Slot sensors are to be fixed anywhere along the side of a linear module, with their wires out of sight. Please design the rail for them: 694 mm long, like the body it hangs on. 1,000 a year.

Heights z count from the module's mounting face, x from mid-length, y from the module's centreline. The body's side is a flat face at y = −32.5, with M3 threads at x = 0 and ±322, z = 17.5. A wire passage, 16 x 6 mm, opens in it at x = −336, z = 11.5; finished wires must go in without cutting them.

A sensor is 13.6 mm wide, and its foot must lie at z = 20.3 with its middle at y = −41.5. Two M3 screws, 7 mm apart across the rail, hold it, each pair in a loose steel nut plate 12.6 wide, 16 long and 3 thick. Up to nine thin wires run along below. Nothing may reach beyond y = −60. Loads are negligible.

A sensor that can stand anywhere needs a slot along the whole length, and that is an extrusion: 6063-T6, sawn and anodised.

The section is a channel 18 mm wide. Two lips with their tops at z = 20.3 carry the sensors, with a 10.4 mm gap for the screws. Rims 1.5 mm thick stand 15 mm apart above them and keep the sensors in line. Below the lips, two ledges leave a way 3.3 mm high, where the nut plates slide and can't turn or drop. Under the ledges, 5.3 mm of height remain for the wires.

The rail is held by three countersunk M3 screws through its inner wall. They go in through 8.2 mm holes in the outer wall, which also notch the lips and ledges; the 16 mm nut plates bridge these notches.

At one end a slot 4 mm high and 17 mm long in the inner wall meets the body's wire passage. It is open to the end, so finished wires slip in sideways.

The model, in CadQuery:

```python
"""Sensor rail. x and z count as on the module; y counts from the rail's own middle, which lies at the module's y = -41.5."""

import cadquery as cq

BODY_L = 694
CLEAR = {3: 3.4, 4: 4.5}
SINK_D = 6.72  # head of ISO 10642 M3
WIRE_Z = 11.5
RAIL_W, RAIL_RIM, RAIL_WALL, RAIL_GAP = 18, 1.5, 2.5, 10.4
RAIL_SCREW_XS = (25 - BODY_L / 2, 0, BODY_L / 2 - 25)
RAIL_Z, RAIL_TOP, RAIL_SHEET, LIP_Z, RAIL_SCREW_Z, RAIL_ACCESS_D = 7.5, 23.5, 1.5, 20.3, 17.5, 8.2
LEDGE_Z, LEDGE_T, RAIL_SLOT_L, RAIL_SLOT_H = 15.5, 1.2, 17, 4  # the nuts lie on two ledges, and the wires below them

out, rim, wall, lip = RAIL_W / 2, RAIL_W / 2 - RAIL_RIM, RAIL_W / 2 - RAIL_WALL, RAIL_GAP / 2
half = [(out, RAIL_Z), (out, RAIL_TOP), (rim, RAIL_TOP), (rim, LIP_Z), (lip, LIP_Z), (lip, LIP_Z - RAIL_SHEET), (wall, LIP_Z - RAIL_SHEET),
        (wall, LEDGE_Z), (lip, LEDGE_Z), (lip, LEDGE_Z - LEDGE_T), (wall, LEDGE_Z - LEDGE_T), (wall, RAIL_Z + RAIL_SHEET)]
rail = (
    cq.Workplane("YZ")
    .polyline(half + [(-y, z) for y, z in half[::-1]])
    .close()
    .extrude(BODY_L / 2, both=True)
    .edges("|X")
    .filter(lambda e: e.Center().z < WIRE_Z or e.Center().z > RAIL_TOP - 0.1)
    .fillet(0.4)
)

screws = [(x, RAIL_SCREW_Z) for x in RAIL_SCREW_XS]
rail = (
    rail.copyWorkplane(cq.Workplane("XZ", origin=(0, wall, 0)))
    .pushPoints(screws)
    .cskHole(CLEAR[3], SINK_D, 90, depth=RAIL_WALL)
    # the screws' way in, which notches both lips
    .pushPoints(screws)
    .circle(RAIL_ACCESS_D / 2)
    .cutBlind(RAIL_W)
    # open to the end, so that the wires go in with their plugs on
    .pushPoints([(-BODY_L / 2, WIRE_Z)])
    .slot2D(2 * RAIL_SLOT_L, RAIL_SLOT_H)
    .cutBlind(-RAIL_WALL)
)

result = rail
```
